Seventy-two of these a year cover the mouths of propeller ducts on an underwater vehicle, so that nothing 60 mm across can pass through to the blades, while blocking less than a tenth of the flow. The duct's mouth is 105 mm wide inside and 111 mm outside, with two bosses for 2.9 mm tapping screws on opposite sides at 57 mm radius; the propeller's shaft end turns on the axis, only 1 mm behind the mouth's plane. It works in sea water and takes knocks from drifting debris.

The shaft end is so close behind that the middle is best left open. A small ring, 55 mm inside, surrounds it, four spokes tie that ring to an outer one, and the outer ring matches the duct's wall at 105 to 111 mm. The largest opening is then 55 mm, under the 60 mm asked. Fingers can still get in, so the thrusters must be off when anyone handles them.

Spokes 2.4 mm wide and a ring 2 mm wide block about 580 of 8,660 mm², or 7% of the flow. The 6 mm depth lies along the flow, so it adds stiffness without blocking more.

The two screw ears sit at the outer ends of two spokes, which leads a knock on the middle straight to the screws. PA12 printed in powder is tough, doesn't corrode and needs no mould. The flat shape nests well in the build.

The model, in CadQuery:

```python
"""Guard."""

from math import cos, radians, sin
import cadquery as cq

DUCT_D = 114
DUCT_BORE = 104
GUARD_T, GUARD_EAR, GUARD_EARS = 6, 57, (135, 315)


def polar(r, angle):
    return (r * cos(radians(angle)), r * sin(radians(angle)))


ears = [polar(GUARD_EAR, a) for a in GUARD_EARS]

rim = (
    cq.Workplane("XY")
    .circle(DUCT_D / 2 - 1.5)
    .circle(DUCT_BORE / 2 + 0.5)
    .extrude(GUARD_T)
)
spokes = cq.Workplane("XY").polarArray(41, 45, 360, 4).rect(26, 2.4).extrude(GUARD_T)
hub = cq.Workplane("XY").circle(29.5).circle(27.5).extrude(GUARD_T)
lugs = cq.Workplane("XY").pushPoints(ears).circle(3.5).extrude(GUARD_T)
holes = cq.Workplane("XY").pushPoints(ears).circle(1.6).extrude(GUARD_T)

result = rim.union(spokes).union(hub).union(lugs).cut(holes)
```
